Each axle of a small field robot carries a belt pulley at one end and a wheel hub at the other, and this part stops either from sliding off. An M6 screw in the end of the 15 mm axle presses it, through a lock washer 9.9 mm across, against a flat face that stands 1 mm beyond the axle; about the axis that face runs from a 15 mm bore to at least 29 mm diameter, and a keyway cuts it out to 9.8 mm from the centre. The screw pulls with 2 kN, a skidding wheel adds 200 N, the outer ends run in mud and rain, and 16 are needed a year.

The part has to bridge a 15 mm hole under a screw head and stay sound in the wet. A plain disc does that.

- **Material and process:** stainless 304 needs no coating that the lock washer could scratch through. The disc is laser cut from sheet and tumbled to take off the burr, with no turning.
- **Outside, 28 mm:** it stays inside the 29 mm face, yet reaches 4.2 mm past the bottom of the keyway, so it bears all the way round.
- **Bore, 6.6 mm:** normal clearance for the M6 screw.
- **Thickness, 3 mm:** round the lock washer's edge the shear is 2,200 / (π × 9.9 × 3) = 24 MPa. Bending over the 15 mm hole counts for more: an estimated 170 MPa, still under the 205 at which 304 may yield.

Both faces are alike, so it can't be fitted the wrong way round, and one piece serves both ends of the axle.

The model, in FreeCAD:

```python
"""End washer."""

import FreeCAD as App
import Part
from FreeCAD import Vector

CLEAR = {3: 3.4, 4: 4.5, 5: 5.5, 6: 6.6, 20: 21}
END_WASHER_D = 28
END_WASHER_T = 3

outside = END_WASHER_D
bore = CLEAR[6]

washer = Part.makeCylinder(outside / 2, END_WASHER_T)
hole = Part.makeCylinder(bore / 2, END_WASHER_T + 2, Vector(0, 0, -1))

result = washer.cut(hole)
Part.show(result)
```
